Job: carry the output of a hip servo in a walking robot's leg. Two of these brackets join back to back, one turned a quarter, so that their pivot axes cross at right angles 52 mm apart.

Datum: the pivot axis and the servo's middle plane. The output horn's face is at +21 mm, 22 mm across, with four M2 threads on a 16 mm circle. On the back, a thrust washer ends at −20.7 mm. A 7.75 mm bush stands in its centre, and its 11 mm flange starts at −24.3 mm. The servo turns up to 95° each way. The corner of its case that then reaches farthest back lies 34 mm along from the axis and 16 mm off the centre line.

Loads: 1.5 N·m at stall, and 27 N sideways on each pivot. Assembly is by hand, with the servo already built in. 6,000 a year, for dry rooms.

At 6,000 a year a mould pays, and glass-filled nylon is stiff enough for a thin U. Slides form the arms.

At 95° no point of the case reaches more than 18.9 mm behind the axis. The base's inner face is at 22 mm, and with 4 mm of base the back lies at 26, half of the 52.

The arms are 3 mm thick and stand 42 mm apart at the horn. Stall torque bends the horn's arm most at two spare M2 holes, 17 mm behind the axis: 1.5 N·m over 240 mm³ is about 6 MPa. The inner faces open by 0.55°, so that the core between them draws out. A ramp adds 0.5 mm at each tip, so that the bracket slips over horn and washer.

The base has hexagonal pockets, 4 mm across flats. They hold an M2 nut or pass a 3.8 mm screw head, so the same moulding serves on both sides of the joint. Shallow hollows between them thin the base against sink marks.

The model, in CadQuery:

```python
"""Hinge bracket."""

import math
import cadquery as cq

M2_CLEAR = 2.2
NUT_POCKET = 4  # across flats: an M2 nut, 3.82 to 4, is pushed in and can't turn
HOLE_PITCH = 8
HORN_Z = 21
HORN_CIRCLE = 16
HORN_HOLES = [(HORN_CIRCLE / 2, 0), (0, HORN_CIRCLE / 2), (-HORN_CIRCLE / 2, 0), (0, -HORN_CIRCLE / 2)]
BRACKET_WIDE, BRACKET_BASE, BRACKET_FLOOR = 25, 4, 2
ARM_THICK, ARM_END_R, ARM_BORE = 3, 11.5, 8
ARM_OUT = HORN_Z + ARM_THICK
HEAD_SINK, HEAD_ROOM = 1, 4.2
CORNER_CUT, CORNER_R = 5, 4
WINDOW_WIDE, WINDOW_Z, WINDOW_DEEP = 8, 14, 7
BASE_POCKETS = [(y, z) for y in (-HOLE_PITCH, HOLE_PITCH) for z in (-WINDOW_Z, -HOLE_PITCH, HOLE_PITCH, WINDOW_Z)] + HORN_HOLES
BASE_CORING = [((8, 4), (5.5, 1.6)), ((0, 12), (8, 1.6)), ((4, 8.5), (1.2, 4.5))]  # place and size of the hollows that leave ribs between the nut pockets
CORING_DEEP = 1.5
DRAFT = math.tan(math.radians(1))
ARM_DRAFT = math.tan(math.radians(0.55))  # the arms' inner faces open toward their tips
ARM_LEAD, ARM_LEAD_RISE = (10, 13), 1  # a ramp inside each arm's tip leads it onto horn and washer
HINGE_REACH, HINGE_TAPER, HINGE_SPARE = 26, -6, (-17, HOLE_PITCH)


def both_sides(points):
    return sorted({(s * x, y) for x, y in points for s in (-1, 1)})


def four_ways(points):
    return both_sides([(x, s * y) for x, y in points for s in (-1, 1)])


def tangent(point, radius, side):
    """Where the line from a point touches a circle about the origin; side 1 is anticlockwise from the point."""
    angle = math.atan2(point[1], point[0]) + side * math.acos(radius / math.hypot(*point))
    return (radius * math.cos(angle), radius * math.sin(angle))


def outline(reach, taper):
    """A bracket's outline: from the base along its two edges to the round end about the pivot."""
    half, root = BRACKET_WIDE / 2, BRACKET_BASE - reach
    top = [(taper, half - (taper - root) * DRAFT), (root, half), (-reach, half - BRACKET_BASE * DRAFT)]
    bottom = [(x, -y) for x, y in reversed(top)]
    return (
        cq.Workplane("XY")
        .moveTo(*tangent(bottom[-1], ARM_END_R, 1))
        .threePointArc((ARM_END_R, 0), tangent(top[0], ARM_END_R, -1))
        .polyline(top + bottom, includeCurrent=True)
        .close()
    )


def base_pockets(reach):
    """The nut pockets, screw holes and hollows of a bracket's base, which the core forms."""
    pockets = (
        cq.Workplane("YZ", origin=(BRACKET_FLOOR - reach, 0, 0))
        .pushPoints(BASE_POCKETS)
        .polygon(6, NUT_POCKET / math.cos(math.radians(30)))
        .extrude(BRACKET_BASE - BRACKET_FLOOR)
        .pushPoints(BASE_POCKETS)
        .circle(M2_CLEAR / 2)
        .extrude(-BRACKET_FLOOR)
    )
    for place, size in BASE_CORING:
        pockets = pockets.union(
            cq.Workplane("YZ", origin=(BRACKET_BASE - reach, 0, 0))
            .pushPoints(four_ways([place]))
            .slot2D(max(size), min(size), 0 if size[0] > size[1] else 90)
            .extrude(-CORING_DEEP)
        )
    return pockets


def arm_inside(x):
    """Half the span between a bracket's arms, which open with their draft and lead-in; the horn's screws draw them flat."""
    ramp = min(max((x - ARM_LEAD[0]) / (ARM_LEAD[1] - ARM_LEAD[0]), 0), 1)
    return HORN_Z + (x + HORN_CIRCLE / 2) * ARM_DRAFT + ramp * ARM_LEAD_RISE


def yoke(reach, taper, spare):
    """A U-bracket that spans a servo's horn and idle pivot."""
    root = BRACKET_BASE - reach

    # the room between the arms, and the bevelled corners
    side = [(x, arm_inside(x)) for x in (root, *ARM_LEAD, reach)]
    room = (
        cq.Workplane("XZ")
        .polyline([(x, -z) for x, z in side] + side[::-1])
        .close()
        .extrude(2 * BRACKET_WIDE, both=True)
        .edges("|Y and <X")
        .fillet(CORNER_R)
    )
    corners = (
        cq.Workplane("XZ")
        .pushPoints([(-reach, ARM_OUT), (-reach, -ARM_OUT)])
        .polygon(4, 2 * CORNER_CUT)
        .extrude(2 * BRACKET_WIDE, both=True)
    )
    bracket = outline(reach, taper).extrude(ARM_OUT, both=True).cut(room).cut(corners)

    # cable windows through the corners
    windows = [(0, s * (WINDOW_Z + ARM_OUT)) for s in (-1, 1)]
    bracket = bracket.cut(
        cq.Workplane("YZ", origin=(root, 0, 0))
        .pushPoints(windows)
        .rect(WINDOW_WIDE, 2 * ARM_OUT)
        .extrude(WINDOW_DEEP - BRACKET_BASE)
    ).cut(
        cq.Workplane("YZ", origin=(-reach, 0, 0))
        .pushPoints(windows)
        .rect(WINDOW_WIDE + 2 * BRACKET_BASE * DRAFT, 2 * (ARM_OUT + BRACKET_BASE * DRAFT))
        .extrude(BRACKET_BASE, taper=1)
    )

    bore = cq.Solid.makeCone(
        ARM_BORE / 2 + BRACKET_BASE * DRAFT,
        ARM_BORE / 2,
        BRACKET_BASE,
        pnt=cq.Vector(-reach, 0, 0),
        dir=cq.Vector(1, 0, 0),
    )
    bracket = bracket.cut(cq.Workplane(obj=bore)).cut(base_pockets(reach))

    for face in (">Z", "<Z"):
        bracket = (
            bracket.faces(face)
            .workplane(origin=(0, 0, 0))
            .pushPoints([(0, 0)])
            .cskHole(ARM_BORE, ARM_BORE + 0.6, 90, depth=ARM_THICK + 1)  # the bush runs here
            .faces(face)
            .workplane(origin=(0, 0, 0))
            .pushPoints(HORN_HOLES)  # AX-12A horn: four M2 on a 16 mm circle
            .cboreHole(M2_CLEAR, HEAD_ROOM, HEAD_SINK, depth=ARM_THICK + 1)
        )

    return bracket.cut(
        cq.Workplane("XY").pushPoints(spare).circle(M2_CLEAR / 2).extrude(ARM_OUT, both=True)
    )


x, y = HINGE_SPARE

result = yoke(HINGE_REACH, HINGE_TAPER, [(x, -y), (x, y)])
```
